An animatronic lower jaw opens by 30°, and the public looks straight into it. One soft part should form the tongue and the mouth's floor, carry a row of resin teeth and hide the mechanism behind. With the hinge as datum and the jaw level, the floor lies 16 mm below it, in a trough whose half width grows from 56 mm at 448 mm ahead to 92 at 280 and 133 at 60. The mouth's roof has an opening 180 mm wide, whose front edge is 197 mm from the hinge and, with the mouth shut, 13° above the jaw's level; whatever stands up from the jaw must pass through it as the mouth shuts. The jaw's steel arm and drive link lie along the middle, up to 65 mm to each side and 140 mm ahead of the hinge, and need the floor open there. Rain gets in; the shut mouth falls by 12° toward the snout, where the lip stands 24 mm above the floor. Quantity: 12 a year.

Tongue, floor and throat are moulded as one piece of sponge under silicone, so there is no seam between them to open in the wet. The ones left in view are the floor's edge, glued to the trough, and the rim of the drain.

The floor is 10 mm thick and follows the trough's outline. On it lies the tongue, 220 x 72 mm and 14 mm high, with a 12 mm radius round its top. Its root runs into the gullet.

The gullet is a wall curved about the hinge at 190 mm radius, so it slides through the roof's opening as the jaw shuts without changing its gap: 7 mm in front and 5 mm at each side. It is hollow and open above and below, which clears the jaw's arm and link, keeps it light and lets it give if it touches. Its sides are 8 mm thick; its front grows from 7 mm at the floor to 20 mm at the top.

The wall reaches the roof up to about 20° of opening. At 30° a slit of some 32 mm shows, which I accept, as a taller wall needs more room in the skull.

Without a drain, rain would stand some 20 mm deep behind the lip at the snout. So the floor has a 10 mm hole on the middle line, 456 mm ahead of the hinge, and in it goes a silicone tube, 10 mm outside and 8 mm inside, that runs on down through the chin and is glued in at both. The jaw is hollow under the floor, and without the tube water would gather there. The chin is a piece of its own, and I ask its designer for a 10 mm hole in line with this one.

The part in CadQuery (millimetres):

```python
"""Tongue."""

import cadquery as cq


def boarded(sections):
    """A solid of flat boards through sections that have the same number of corners."""
    sections = [[cq.Vector(*p) for p in section] for section in sections]
    outlines = [sections[0], sections[-1]]
    for near, far in zip(sections, sections[1:]):
        for a, b, c, d in zip(near, near[1:] + near[:1], far[1:] + far[:1], far):
            flat = abs((b - a).cross(d - a).normalized().dot(c - a)) < 1e-7
            outlines += [[a, b, c, d]] if flat else [[a, b, c], [a, c, d]]
    faces = [cq.Face.makeFromWires(cq.Wire.makePolygon(outline, close=True)) for outline in outlines]
    return cq.Workplane(obj=cq.Solid.makeSolid(cq.Shell.makeShell(faces)))


TROUGH = [(-468, 30, -26), (-448, 56, -50), (-410, 73, -68), (-280, 92, -70), (-190, 105, -86), (-120, 124, -110), (-60, 133, -117), (50, 133, -117)]
TROUGH_ARCH = [(1, 0.22), (0.92, 0.55), (0.72, 0.8), (0.4, 0.95)]


def trough_section(y, half, floor, top):
    left = [(half, top), *((half * a, floor * b) for a, b in TROUGH_ARCH)]
    return [(x, y, z) for x, z in (*left, (0, floor), *((-x, z) for x, z in left[::-1]))]


FLOOR_TOP, FLOOR_THICK, FLOOR_REAR = -16, 10, -45
TONGUE = (220, 72, 14, -275)  # length, width, height, y of its middle
GULLET = (190, 85, 30, 8)  # radius about the hinge, half width, corner, wall
DRAIN = (10, -456)  # diameter, y; a silicone tube is glued in and runs on through the chin
GULLET_SIDE = [(-2, FLOOR_TOP - 4), (-200, FLOOR_TOP - 4), (-200, 122), (-2, 43)]


def gullet(inset):
    radius, half, corner, _ = GULLET
    return (
        cq.Workplane("YZ", origin=(inset - half, 0, 0))
        .circle(radius - inset)
        .extrude(2 * (half - inset))
        .edges("%CIRCLE")
        .fillet(corner - inset)
    )


trough = boarded([trough_section(*row, 60) for row in TROUGH])
floor = trough.intersect(
    cq.Workplane("XY", origin=(0, -500, FLOOR_TOP - FLOOR_THICK))
    .box(400, FLOOR_REAR + 500, FLOOR_THICK, centered=(True, False, False))
)

tongue = (
    cq.Workplane("XY", origin=(0, TONGUE[3], FLOOR_TOP))
    .slot2D(TONGUE[0], TONGUE[1], 90)
    .extrude(TONGUE[2])
    .faces(">Z")
    .edges()
    .fillet(TONGUE[2] - 2)
)

gullet_side = cq.Workplane("YZ", origin=(-200, 0, 0)).polyline(GULLET_SIDE).close().extrude(400)

radius, half, _, wall = GULLET
gullet_core = (
    gullet(wall)
    .translate((0, 0, FLOOR_TOP - 4))
    .intersect(
        cq.Workplane("XY", origin=(0, -radius, FLOOR_TOP - FLOOR_THICK - 5))
        .box(2 * half, radius + 20, 150 - (FLOOR_TOP - FLOOR_THICK - 5), centered=(True, False, False))
    )
)
drain = cq.Workplane("XY", origin=(0, DRAIN[1], FLOOR_TOP - 20)).circle(DRAIN[0] / 2).extrude(40)

result = (
    floor.union(tongue)
    .union(gullet(0).intersect(gullet_side))
    .cut(gullet_core)
    .cut(drain)
)
```
